A mecanum wheel, 280 mm across and 176 mm wide, is built from two halves that meet at mid-width. Design the outboard half. Datum: wheel axis and mid-plane; sizes in mm.

- Nine rollers, 40° apart, their middles 114 from the axis on the mid-plane. Each lies at 45° to the axis, its outboard end leaning counterclockwise seen from outside. Rollers are 52 across the middle and 146 long.
- This half holds the outboard end of each 10 mm roller pin. Along the pin, from its middle, the roller and washer need 74.6; the pin's end and its screw's washer are at 82. That washer is 12 across.
- Hub: flange Ø74, 4 deep on this side; body Ø36 to 30; then a sleeve Ø26 to 80.5.
- Six M6 screws on a 60 circle, one in line with a roller's middle, arrive from inboard and reach 16 past the mid-plane.
- A locking disc, Ø52 × 7.5, lies flush in the outer face, on two M4 screws 40 apart.
- Loads: 1,100 N at one pin end; 20 Nm wheel torque.
- Ten a year.

The rollers leave two places for material: a drum inside them and a rim at their ends. The drum's outside radius is 85 mm, 3 mm clear of the rollers. The rim is 40 mm wide, and slanted pockets cut into it leave a lug for each pin.

A lug is 7.4 mm thick along the pin, so 1,100 N presses it with 1,100 / (7.4 × 10) = 15 MPa, well under PETG's strength of about 45 MPa. Outside each lug an 18 mm pocket, open at the rim, gives room for the screw.

Six spokes, 10 mm thick, join drum and boss. The boss has a 41 mm radius only for its first 22 mm, where the M6 inserts sit, and then narrows to 31 mm.

It prints with the outer face on the bed. The opening narrows from 97 to 73 mm radius over 35 mm, gently enough to print unsupported. Only the locking disc's pocket needs support.

The part in FreeCAD (millimetres):

```python
"""Outer half B."""

import math
import FreeCAD as App
import Part
from FreeCAD import Vector

PRINT_PLAY = 0.4
PUSH_PLAY = 0.2
INSERT_L = {4: 8, 5: 9, 6: 12}
WHEEL_W, RIM_R, LUG_R, RIM_W, RIM_EDGE = 176, 132, 135, 40, 3
FACE = WHEEL_W / 2
MOUTH_R, THROAT_R, MOUTH_DEPTH, DRUM_R, DRUM_BLEND = 97, 73, 35, 85, 15
SPOKES, SPOKE_T, SPOKE_EDGE, BOSS_R = 6, 10, 2.5, 31
BOLT_BOSS_R = 41
BOLT_BOSS_END = 22
WHEEL_BOLT_R = 30
CAP_D = 52
CAP_T = 7.5
CAP_SCREW_R = 20
ROLLERS, ROLLER_ANGLE, ROLLER_CIRCLE_R, ROLLER_L = 9, 45, 114, 146
POCKET_R, BOLT_SEAT, BOLT_POCKET_D = 25, 82, 18
LAYER_STEP = 0.06  # by which the layers stand proud of the lugs' slanted faces
END_PLAY = 0.5
THRUST_T = 1
PIN_HOLE = 10.1
LUG_GAP = ROLLER_L + 2 * (END_PLAY + THRUST_T + LAYER_STEP)
AXLE_D = 26
HUB_D, HUB_L, HUB_FLANGE_D, HUB_FLANGE_T = 36, 60, 74, 8
UP = Vector(0, 0, 1)
DOWN = Vector(0, 0, -1)


def rod(d, z0, z1):
    """A cylinder from z0 to z1."""
    return Part.makeCylinder(d / 2, z1 - z0, Vector(0, 0, z0))


def pocket(d, z0, z1):
    """A round-bottomed pocket from z0 to z1, open towards +x."""
    r = d / 2
    a, b = Vector(0, r, z0), Vector(0, -r, z0)
    arc = Part.Arc(a, Vector(-r, 0, z0), b).toShape()
    sides = Part.makePolygon([b, Vector(d, -r, z0), Vector(d, r, z0), a])
    return Part.Face(Part.Wire([arc] + sides.Edges)).extrude(Vector(0, 0, z1 - z0))


def insert_hole(m, mouth, inward):
    """The blind hole of a heat-set insert, with room for the screw's tip."""
    return Part.makeCylinder((m + 1) / 2, INSERT_L[m] + 3, mouth, inward)


def turned(outline):
    """The solid of revolution of an outline of (radius, z) points."""
    points = [Vector(0, r, z) for r, z in outline]
    face = Part.Face(Part.makePolygon(points + points[:1]))
    return face.revolve(Vector(0, 0, 0), UP, 360)


def polar(r, angles):
    return [(r * math.cos(math.radians(a)), r * math.sin(math.radians(a))) for a in angles]


WHEEL_BOLTS = polar(WHEEL_BOLT_R, range(0, 360, 360 // SPOKES))
CAP_SCREWS = polar(CAP_SCREW_R, (90, 270))


def roller_place(k, hand):
    """Roller k in its wheel: z along the roller, x away from the axle."""
    return (App.Placement(Vector(0, 0, 0), App.Rotation(UP, k * 360 / ROLLERS))
            * App.Placement(Vector(ROLLER_CIRCLE_R, 0, 0), App.Rotation(Vector(1, 0, 0), hand * ROLLER_ANGLE)))


hand = -1

rim = [(THROAT_R, 0), (THROAT_R, FACE - MOUTH_DEPTH), (MOUTH_R, FACE), (RIM_R - RIM_EDGE, FACE), (RIM_R, FACE - RIM_EDGE),
       (LUG_R, FACE - RIM_W), (DRUM_R + DRUM_BLEND, FACE - RIM_W), (DRUM_R, FACE - RIM_W - DRUM_BLEND), (DRUM_R, 0)]
boss = [(0, 0), (BOLT_BOSS_R, 0), (BOLT_BOSS_R, BOLT_BOSS_END), (BOSS_R, BOLT_BOSS_END + DRUM_BLEND),
        (BOSS_R, FACE), (0, FACE)]

# The spoke runs from inside the boss to inside the rim
root_r = (THROAT_R + DRUM_R) / 2
spoke = [(HUB_D / 2, 0), (root_r, 0), (root_r, FACE - RIM_W), (MOUTH_R + DRUM_BLEND, FACE), (HUB_D / 2, FACE)]
points = [Vector(x, -SPOKE_T / 2, z) for x, z in spoke]
spoke_blade = Part.Face(Part.makePolygon(points + points[:1])).extrude(Vector(0, SPOKE_T, 0))
long_top_edges = [e for e in spoke_blade.Edges
                  if e.CenterOfMass.z > FACE - 0.01 and abs(e.CenterOfMass.y) > SPOKE_T / 2 - 0.01]
spoke_blade = spoke_blade.makeChamfer(SPOKE_EDGE, long_top_edges)

spokes = [spoke_blade.rotated(Vector(0, 0, 0), UP, k * 360 / SPOKES) for k in range(SPOKES)]
p = turned(rim).multiFuse([turned(boss)] + spokes).removeSplitter()

# Rollers, their bolts and pins
roller_cuts = [pocket(2 * POCKET_R, -LUG_GAP / 2, LUG_GAP / 2),
               pocket(BOLT_POCKET_D, BOLT_SEAT, RIM_R),
               rod(PIN_HOLE, -BOLT_SEAT, BOLT_SEAT)]
for k in range(ROLLERS):
    matrix = roller_place(k, hand).toMatrix()
    for cutter in roller_cuts:
        p = p.cut(cutter.transformed(matrix))

# Axle and hub, from the joint face at z = 0
seat = HUB_FLANGE_T / 2
hub_r = (HUB_D + PUSH_PLAY) / 2
lead_r = HUB_D / 2 + 1
p = p.cut(rod(AXLE_D + PRINT_PLAY, -1, FACE + 1))
p = p.cut(rod(HUB_FLANGE_D + PRINT_PLAY, -1, seat))
p = p.cut(rod(2 * hub_r, seat, seat + (HUB_L - HUB_FLANGE_T) / 2 + 2))
p = p.cut(Part.makeCone(lead_r, hub_r, lead_r - hub_r, Vector(0, 0, seat)))
for x, y in WHEEL_BOLTS:
    p = p.cut(insert_hole(6, Vector(x, y, seat), UP))

# Cap
p = p.cut(rod(CAP_D + PRINT_PLAY, FACE - CAP_T, FACE + 1))
for x, y in CAP_SCREWS:
    p = p.cut(insert_hole(4, Vector(x, y, FACE - CAP_T), DOWN))

result = p.removeSplitter()
Part.show(result)
```
